- Gives a toy rickshaw its canopy and keeps the tops of its two side walls at the right distance.
- The walls are 4 mm thick, with their middle planes 69 mm apart. Each has a notched tab on its top edge, 14 mm long and 4 mm thick; the tabs face each other across the cart.
- A rubber ring on each tab, above this part, holds it down. The tab's groove suits a thickness of 3.8 to 4.2 mm.
- A doll is lifted in from above, behind the canopy. Keep the space clear from 18 mm behind the tabs' centres.
- The only load is handling by children.
- 2,000 are needed a year.

Only a strip is possible, because the doll comes in from above. At 27 mm long the roof ends 13.5 mm behind the tabs' centres, inside the 18 mm allowed.

It is 4 mm plywood, cut by laser, which suits the grooves of the tabs below. Two slots of 4.3 × 14.3 mm, 69 mm apart, drop over the tabs with 0.3 mm of play. They set the walls' distance without any other fixing.

The length across the cart is 82 mm. That leaves just over 4 mm of wood outside each slot, where a pull on a wall would otherwise break out. In front of and behind each slot there is more than 6 mm. The corners are rounded to 5 mm, since this is where a child takes hold.

CAD program (OpenSCAD, mm):

```openscad
// Roof.

$fn = 96;

T = 4;
PLAY = 0.3;  // a slot over its tab, in length and in width
CART_TAB = 14;
CART_W = 65;
ROOF_W = 82;
ROOF_L = 27;
ROOF_R = 5;

eps = 0.01;

module rounded_rectangle(w, l, r) {
    offset(r = r)
        square([w - 2 * r, l - 2 * r], center = true);
}

module roof() {
    difference() {
        linear_extrude(height = T)
            rounded_rectangle(ROOF_W, ROOF_L, ROOF_R);
        for (x = [-1, 1] * (CART_W + T) / 2)
            translate([x, 0, T / 2])
                cube([T + PLAY, CART_TAB + PLAY, T + 2 * eps], center = true);
    }
}

roof();
```
